Needed: the pin that holds the rear eye of an air cylinder in its yoke, 150 a year.

- The eye has a ball 37 mm wide with a 30 mm bore.
- The yoke has two steel cheeks, each 6 mm thick, close against the ball on both sides. The outer faces are 49 mm apart. Their holes are reamed to 30 mm in line.
- Thrust is up to 8.0 kN, always square to the pin, and it changes with every lift.
- The stack of cheeks and ball must be clamped endways without play. Nothing may stand out by more than about 15 mm at either side.
- A fitter must be able to take it out from either side for service.
- Indoor factory air, with little grease.

With 8 kN in double shear, strength is easy: about 627 mm² remains beside the end thread, so shear is 6.4 MPa. Wear in the thin cheeks matters more. Short of the pin's end chamfer, each gives 4.5 × 30 = 135 mm² of seat, so the pressure is 30 MPa, and it changes with every lift. I choose 42CrMo4, turned, toughened and ground to 29.98 mm, which leaves 0.02 mm of play in the reamed holes.

The pin is 48 mm long, half a millimetre short of the cheeks at each side. A washer at each end then presses on the cheek and not on the pin, and takes up the play.

Both ends are tapped M10, 22 mm deep, so either end bolt can come out and the pin be pushed through. Two blind holes would leave only 4 mm of steel between them, but the points of the 8.5 mm tap drill alone take about 5 mm there. So the pin is drilled 8.5 mm right through, and then tapped from both ends; the shear sum already leaves out the hole. The 1 mm chamfers lead it into the ball. It is blackened, which doesn't alter the ground fit.

CAD program (CadQuery, mm):

```python
"""Barrel pin."""

import cadquery as cq

PIN_D = 30
PIN_PLAY = 0.02
YOKE_CHEEK_T = 6
ROD_END_W = 37
YOKE_HALF = ROD_END_W / 2

half = YOKE_HALF + YOKE_CHEEK_T

result = (
    cq.Workplane("XY")
    .circle((PIN_D - PIN_PLAY) / 2)
    .extrude(half - 0.5, both=True)
    .faces("|Z")
    .edges()
    .chamfer(1)
    .faces(">Z")
    .workplane()
    .cboreHole(8.5, 10, 22)  # tap drill for M10, right through
    .faces("<Z")
    .workplane()
    .hole(10, 22)
)
```
